A removable water tank drops into this fixed guide in a cleaning station, and must find three hose ports blind. Origin: centre of the tank's underside; y back, z up, mm.
- Tank: 126 × 214 at z 150, corner radius 11, sides narrowing downward by 0.6°. Full, it presses with 45 N.
- Ports: snap-in elbows for a 14 hole in a 2.2 plate, at (−25, −27), (17, 28) and (41, 86); plate top at z −2.8.
- Deck bosses below: tops at z −5, at (±49, −89) and (±49, 57), for 2.9 screws.
- The shell's skin lies over the rim at z 146.8.
- Two level sensors, glued outside: left wall at y −77, z 22; rear wall at x 41, z 133. They read magnets inside the tank.
- Free room: x −69 to 72, y −113 to 114.
- Spilt water is usual.
- 60,000 a year.

A deep tub does the guiding. Its walls lean by the same 0.6° as the tank's, so the gap is wide while the tank is high and closes to about 1.2 mm all round only as it seats. By then the tank is centred over the ports.

I mould it in ABS, with 3 mm walls that a magnet's field passes freely. The floor is 2.2 mm thick, as the snap-in elbows ask. The tank doesn't stand on that floor: three ribs, 1.5 mm thick, run across it up to z 0 and take the 45 N, which keeps the weight off the ports and leaves room for a little spilt water. Four plain holes take screws down into the deck. Everything draws straight up, so the mould needs no side cores.

CAD program (FreeCAD, mm):

```python
"""Tank well. Guides the tank down on to its three ports. The centre of the tank's underside, the brief's origin, lies at (105, 47, 148) here."""

import math
import FreeCAD as App
import Part
from FreeCAD import Vector

RIB_DRAFT = 0.6
PANEL = 3.2
BIG = dict(d=2.9, boss=6, pilot=2.3, depth=8.6, hole=3.2)  # thread-forming screws and their bosses
RIGHT_TOP = 298
TANK_BODY = (42, 168, -60, 154)
TANK_FLOOR = 148
TANK_Y = sum(TANK_BODY[2:]) / 2
WELL_WALL = 3
WELL_PLAY = 1.2
TANK_PORTS = [(80, 20), (122, 75), (146, 133)]
WELL_Z, WELL_SCREWS = 143, [(x, y) for x in (56, 154) for y in (-42, 104)]


def slope(angle):
    return math.tan(math.radians(angle))


def rect(x0, x1, y0, y1, z, r):
    """A rectangle at height z with its corners rounded by r."""
    up = Vector(0, 0, 1)
    return Part.Wire([
        Part.makeLine(Vector(x0 + r, y0, z), Vector(x1 - r, y0, z)),
        Part.makeCircle(r, Vector(x1 - r, y0 + r, z), up, 270, 360),
        Part.makeLine(Vector(x1, y0 + r, z), Vector(x1, y1 - r, z)),
        Part.makeCircle(r, Vector(x1 - r, y1 - r, z), up, 0, 90),
        Part.makeLine(Vector(x1 - r, y1, z), Vector(x0 + r, y1, z)),
        Part.makeCircle(r, Vector(x0 + r, y1 - r, z), up, 90, 180),
        Part.makeLine(Vector(x0, y1 - r, z), Vector(x0, y0 + r, z)),
        Part.makeCircle(r, Vector(x0 + r, y0 + r, z), up, 180, 270),
    ])


def block(x0, x1, y0, y1, z0, z1, r, draft):
    """A rounded rectangle extruded from z0 to z1, narrowing by the draft."""
    by = abs(z1 - z0) * slope(draft)
    start = rect(x0, x1, y0, y1, z0, r)
    end = rect(*inset((x0, x1, y0, y1), by), z1, r - by)
    return Part.makeLoft([end, start], True, True)


def rib(x0, x1, y, thick, z0, z1):
    return Part.makeBox(x1 - x0, thick, z1 - z0, Vector(x0, y - thick / 2, z0))


def holes(points, d, z0, z1):
    return [Part.makeCylinder(d / 2, z1 - z0, Vector(x, y, z0)) for x, y in points]


def inset(box, by):
    return box[0] + by, box[1] - by, box[2] + by, box[3] - by


well = block(*inset(TANK_BODY, -WELL_PLAY - WELL_WALL), RIGHT_TOP - PANEL, WELL_Z, 11 + WELL_PLAY + WELL_WALL, RIB_DRAFT)
well = well.cut(block(*inset(TANK_BODY, -WELL_PLAY), RIGHT_TOP - PANEL, WELL_Z + 2.2, 11 + WELL_PLAY, RIB_DRAFT))
well = well.multiFuse([rib(50, 160, y, 1.5, WELL_Z + 1, TANK_FLOOR) for y in (-30, TANK_Y, 149)]).removeSplitter()
well = well.cut(holes(WELL_SCREWS, BIG["hole"], 140, 147) + holes(TANK_PORTS, 14, 140, 147))

result = well
Part.show(result)
```
